- Holds a light sensor that looks down from a suction gripper and checks that a carton is there.
- Fixed under a 40 by 40 mm aluminium beam with an 8 mm slot along its middle, which takes M8 slot nuts.
- Hangs in the gap between two vacuum chambers that run square to the beam: 25 mm wide and 56 deep.
- Sensor: M12×1 barrel, 55 mm long, with an 18 mm hexagon nut. It sees up to 80 mm. The carton's top lies 110 mm below the beam.
- The sensor stands upright beside the beam, and its height must be adjustable.
- Weight hardly matters, but it must not swing round when knocked.
- Two per gripper, 300 a year.

The gap decides the width: 22 mm leaves 1.5 mm on either side. The chambers therefore stop the arm from turning, and a single M8 screw into the slot nut is enough.

The sensor's nut lies on top of the arm, next to the beam. It is 21 mm across its corners and the beam reaches 20 mm from the screw, so the sensor must be more than 30.4 mm out. I set it at 35.

The arm is 10 mm aluminium, laser-cut with round ends, 57 mm long in all. The thickness gives ten turns of M12×1, so the sensor screws straight into the arm. Its height is set by turning it and locked with the one nut. With its face 45 mm below the beam, it looks at the carton from 65 mm, inside its range.

The part in build123d (millimetres):

```python
"""Sensor arm. Screwed under a cross beam, between two chambers."""

from math import acos, atan2, cos, hypot, sin
from build123d import *

CLEAR = {3: 3.4, 4: 4.5, 5: 5.5, 6: 6.6, 8: 9, 10: 11, 12: 13.5, 16: 17.5, 20: 22}
SENSOR_ARM, SENSOR_ARM_W, SENSOR_ARM_T = 35, 22, 10


def holes(points, d):
    """Round holes in the sketch being built."""
    with Locations(*points):
        Circle(d / 2, mode=Mode.SUBTRACT)


def tangents(circles):
    """The straight runs of a band round circles (x, y, r), listed anticlockwise."""
    runs = []
    for (x0, y0, r0), (x1, y1, r1) in zip(circles, [*circles[1:], circles[0]]):
        a = atan2(y1 - y0, x1 - x0) - acos((r0 - r1) / hypot(x1 - x0, y1 - y0))
        runs.append((Vector(x0 + r0 * cos(a), y0 + r0 * sin(a)), Vector(x1 + r1 * cos(a), y1 + r1 * sin(a))))
    return runs


def hull(*circles):
    """The face inside that band; a circle of no radius is a corner."""
    runs = tangents(circles)
    with BuildSketch() as face:
        with BuildLine():
            for (start, end), (after, _) in zip(runs, [*runs[1:], runs[0]]):
                Line(start, end)
                if (after - end).length > 1e-6:
                    TangentArc(end, after, tangent=end - start)
        make_face()
    return face.sketch


with BuildPart() as part:
    with BuildSketch():
        add(hull((0, 0, SENSOR_ARM_W / 2), (SENSOR_ARM, 0, SENSOR_ARM_W / 2)))
        holes([(0, 0)], CLEAR[8])
        holes([(SENSOR_ARM, 0)], 12)
    extrude(amount=SENSOR_ARM_T)

result = part.part
```
